This part closes the front of a caulking gun's open trough and takes the thrust of the cartridge, up to 1,000 N, on its inner face, which is the datum for what follows. The cartridge is up to 50 mm across with a 16 mm nozzle base on the axis, and it goes in base first, its nose dropping in from above; the trough is a half round, 52.4 mm across outside, that ends 2.4 mm behind the datum and needs at least 8 mm of overlap. A 4 mm rivet for a swinging wire passes through the lowest point, 5.4 mm behind the datum, where the trough has an open notch 8 mm wide to clear it. The gun works outdoors, and 200,000 are made a year.

The nozzle has to enter from above, so the face that carries the thrust must be cut open to its centre. That weakens it, and I use 1.6 mm S355 sheet, drawn to a round cap and powder coated after welding.

The slot is 28 mm wide with a round end on the axis, which leaves 6 mm on each side of the nozzle base. A bead 1.8 mm deep runs round the centre land and stiffens the horseshoe that remains. The cap is drawn with its face closed and slotted afterwards, so that the draw does not pull the slot out of shape.

Below, the rim laps 9.5 mm over the trough for spot welds. Above the axis it is cut back on a slope, so that the cartridge's nose can drop in. The inside corner of that cut has a 5.5 mm radius, because the thrust tries to open it. The rivet hole is 4.3 mm, to allow for the coat.

CAD program (OpenSCAD, mm):

```openscad
// Front cap.
//
// y is up and z points forward along the gun's axis. z = 0 is the outside of the centre land,
// so the datum, the land's inner face, lies at z = -1.6.
// CAP_X and EYE_X are measured along the gun from the back of its rear cup.

$fn = 96;
eps = 0.01;

CAP_T = 1.6;
CRADLE_R = 26.2;  // outside of the trough, whose bore of 50.8 takes the standard 10 oz cartridge
CAP_X = 233;  // leaves 230 inside, from the rear cup's face to the cap's, to tilt the cartridge in
CAP_DEPTH = 13.5;
CAP_BEAD = 1.8;
SLOT_W = 28;
CAP_R = CRADLE_R + CAP_T;
CAP_FACE = [[0, 0], [17.5, 0, 2], [20.5, CAP_BEAD, 3.2], [CAP_R, CAP_BEAD, 4], [CAP_R, -CAP_DEPTH]];
MITRE = CAP_T * tan(atan2(CAP_BEAD, 20.5 - 17.5) / 2);
CAP_INSIDE = [
    [CRADLE_R, -CAP_DEPTH],
    [CRADLE_R, CAP_BEAD - CAP_T, 4 - CAP_T],
    [20.5 + MITRE, CAP_BEAD - CAP_T, 3.2 - CAP_T],
    [17.5 + MITRE, -CAP_T, 2 + CAP_T],
    [0, -CAP_T],
];
CAP_TRIM = [[-20, 1.5], [-8.8, 1.5, 5.5], [-2.5, 22.5, 2.5], [5, 22.5], [5, 30], [-20, 30]];
PIN_D = 4;
COATED_PLAY = 0.3;
EYE_X = 226;

function xy(c) = [c.x, c.y];
function unit(v) = v / norm(v);

// The points of an arc of radius r that rounds the corner p between its neighbours.
function fillet(before, p, after, r) =
    let (
        back = unit(before - p),
        ahead = unit(after - p),
        half = acos(back * ahead) / 2,
        centre = p + unit(back + ahead) * r / sin(half),
        start = p + back * r / tan(half) - centre,
        from = atan2(start.y, start.x),
        sweep = -sign(cross(back, ahead)) * (180 - 2 * half),
        steps = ceil($fn * abs(sweep) / 360)
    )
    [for (i = [0:steps]) centre + r * [cos(from + sweep * i / steps), sin(from + sweep * i / steps)]];

// A closed outline through the corners [x, y(, fillet radius)]; the first corner is sharp.
module plate(corners) {
    n = len(corners);
    polygon([
        for (i = [0:n - 1])
            each len(corners[i]) < 3
                ? [corners[i]]
                : fillet(xy(corners[i - 1]), xy(corners[i]), xy(corners[(i + 1) % n]), corners[i][2])
    ]);
}

module cap() {
    rotate_extrude($fn = 192)
        plate(concat(CAP_FACE, CAP_INSIDE));
}

module slot() {
    linear_extrude(2 * (CAP_DEPTH + eps), center = true)
        hull()
            for (y = [0, 2 * CAP_R])
                translate([0, y])
                    circle(d = SLOT_W);
}

module trim() {
    rotate([0, -90, 0])
        linear_extrude(4 * CAP_R, center = true)
            plate(CAP_TRIM);
}

module eye() {
    translate([0, -CAP_R - eps, EYE_X - CAP_X])
        rotate([-90, 0, 0])
            cylinder(d = PIN_D + COATED_PLAY, h = 2 * CAP_T + eps);
}

difference() {
    cap();
    slot();
    trim();
    eye();
}
```
